Clean-water tank for a scrubbing robot, 100 a year. It must hold 40 litres with mild detergent and carry a second tank (460 N when full) on top.

Datum: axle centre in plan, y rearward; z from the floor plate it stands on.

- Height: 250 mm, fixed by the upper tank, which four shallow cones locate at x ±262, y −95 and 100.
- Outside: a skin of inner radius 420 about the axle, with straight sides from y −50 to 0; ahead of y −65 its inner radius is 414 about y −50.
- Keep free: battery, x ±184, forward of y 126, and the feet of its strap, x ±212, y −11 to 51; castor, lift and drain, x −130 to 66, behind y 195; fan, radius 72 about x 158, y −188; pump and hoses ahead of y −160; suction hose behind y 305.
- M6 fixings below: x ±350, y −80; x ±200, y 264.
- Filler on top: x 346, y 30. Drain below: x 345, y 120.
- Front face: outlet x −345, z 30; level switch x 290, z 37.
- No costly mould.

The battery takes the middle, so the water has to go round it. The tank becomes a horseshoe of 395 mm outer radius, with a bay for the battery and a notch at the rear. A bridge 58 to 62 mm deep joins the two sides.

Rotational moulding in polyethylene gives this closed hollow shape in one piece from a cheap mould. It asks for an even wall, 5 mm here, and round edges: 15 mm along top and bottom, 20 on the upright end corners. At the front those 20 mm also clear the fan, by 4.

With upright walls in bay and notch, the tank would shrink tight onto the mould there. So these walls have 1° of draft, up and down from a parting line at mid-height. That opens bay and notch by 2 mm a side at top and bottom and costs 0.4 litres; the tank still holds over 40.

Inside, the plan averages about 170,500 mm², and 240 mm of height makes nearly 41 litres. The outlet lies above the tank's floor, so nearly 4 litres can't be pumped.

The locating cones are moulded in. All openings are cut afterwards, which keeps the mould simple, and bought fittings are welded into them.

The model, in CadQuery:

```python
"""Solution tank. The solid stands on z = 0; heights among the constants count from the ground, FLOOR_Z further down."""

from math import radians, tan
import cadquery as cq

SIDES = (1, -1)  # left, right
NOSE_Y = -50
TUBE = 40
FRAME_Z = 210
PLATE_T = 3
PLATE_Z = FRAME_Z + TUBE
FLOOR_Z = PLATE_Z + PLATE_T  # tanks and battery stand here
BAY_X = 215
TANK_WALL, TANK_EDGE = 5, 15
DRAFT = 1  # degrees, in bay and notch, where the tank shrinks onto the mould
SOLUTION_R, SOLUTION_Y, SOLUTION_H, BAY_Y, NOTCH_X, NOTCH_Y = 395, (-150, 300), 250, 128, (-135, 72), 190
TANK_PEGS, TANK_PEG = [(s * 262, y) for s in SIDES for y in (-95, 100)], (56, 8, 32)
TANK_BOLTS = [(s * x, y) for s in SIDES for x, y in ((350, -80), (200, 264))]
INSERT_D = 18
OUTLET_D = 16
DRAIN_D = 25
LEVEL_D = 20
FILL_AT, FILL_D = (346, 30), 50
OUTLET_AT, SOLUTION_DRAIN_AT = (-345, 283), (345, 120)  # x and z on the tank's front; x and y under it
LOW_LEVEL_AT = (290, 290)  # x and z on this tank's front


def drill(d, plane, points, depth=14):
    """Holes across the plane at each point, depth / 2 to both sides."""
    return plane.pushPoints(points).circle(d / 2).extrude(depth / 2, both=True)


def tank_pegs(z, grow):
    """Four cones that locate one tank on the other."""
    d, h, slope = TANK_PEG
    r = d / 2 + grow * tan(radians(slope / 2))
    peg = cq.Solid.makeCone(r, r - h / tan(radians(slope)), h)
    return (
        cq.Workplane("XY", origin=(0, 0, z + grow))
        .pushPoints(TANK_PEGS)
        .eachpoint(lambda loc: peg.moved(loc), True)
    )


def solution_body(inset):
    """A horseshoe round the battery, notched for the rear castor, the squeegee actuator and the drain."""
    parting = SOLUTION_H / 2
    r = SOLUTION_R - inset
    # drawn above the mould's parting line, then mirrored
    tank = (
        cq.Workplane("XY", origin=(0, NOSE_Y / 2, parting))
        .slot2D(-NOSE_Y + 2 * r, 2 * r, 90)
        .extrude(parting - inset)
        .intersect(
            cq.Workplane("XY", origin=(0, sum(SOLUTION_Y) / 2, 0))
            .rect(1000, SOLUTION_Y[1] - SOLUTION_Y[0] - 2 * inset)
            .extrude(2 * SOLUTION_H)
        )
    )
    for (right, left), y in (((-BAY_X, BAY_X), BAY_Y - 200), (NOTCH_X, NOTCH_Y + 200)):
        sections = []
        for rise in (0, SOLUTION_H):  # the cutter widens with the draft, and ends well above the tank
            grow = inset + rise * tan(radians(DRAFT))
            section = (
                cq.Sketch()
                .rect(left - right + 2 * grow, 400 + 2 * grow)
                .vertices()
                .fillet(TANK_EDGE + grow)
                .reset()
            )
            sections.append(section.moved(cq.Location((0, 0, rise))))
        tank = tank.cut(
            cq.Workplane("XY", origin=((left + right) / 2, y, parting))
            .placeSketch(*sections)
            .loft(ruled=True)
        )

    def end_corner(edge):
        c = edge.Center()
        upright = parting + 1 < c.z < SOLUTION_H - TANK_EDGE
        return upright and not SOLUTION_Y[0] + 10 < c.y < SOLUTION_Y[1] - 10

    return (
        tank.edges()
        .filter(end_corner)
        .fillet(TANK_EDGE + 5 - inset)  # four end corners in front, four behind
        .faces(">Z")
        .edges()
        .fillet(TANK_EDGE - inset)
        .mirror("XY", (0, 0, parting), union=True)
        .union(tank_pegs(SOLUTION_H, -inset))
    )


def make_solution_tank():
    top = cq.Workplane("XY", origin=(0, 0, SOLUTION_H))
    bottom = cq.Workplane("XY")
    front = cq.Workplane("XZ", origin=(0, SOLUTION_Y[0], 0))
    return (
        solution_body(0)
        .cut(solution_body(TANK_WALL))
        .cut(drill(FILL_D, top, [FILL_AT]))
        .cut(drill(INSERT_D, bottom, TANK_BOLTS))
        .cut(drill(DRAIN_D, cq.Workplane("XY"), [SOLUTION_DRAIN_AT]))
        .cut(drill(OUTLET_D, front, [(OUTLET_AT[0], OUTLET_AT[1] - FLOOR_Z)]))
        .cut(
            drill(
                LEVEL_D,
                cq.Workplane("XZ", origin=(0, SOLUTION_Y[0], 0)),
                [(LOW_LEVEL_AT[0], LOW_LEVEL_AT[1] - FLOOR_Z)],
            )
        )
    )


result = make_solution_tank()
```
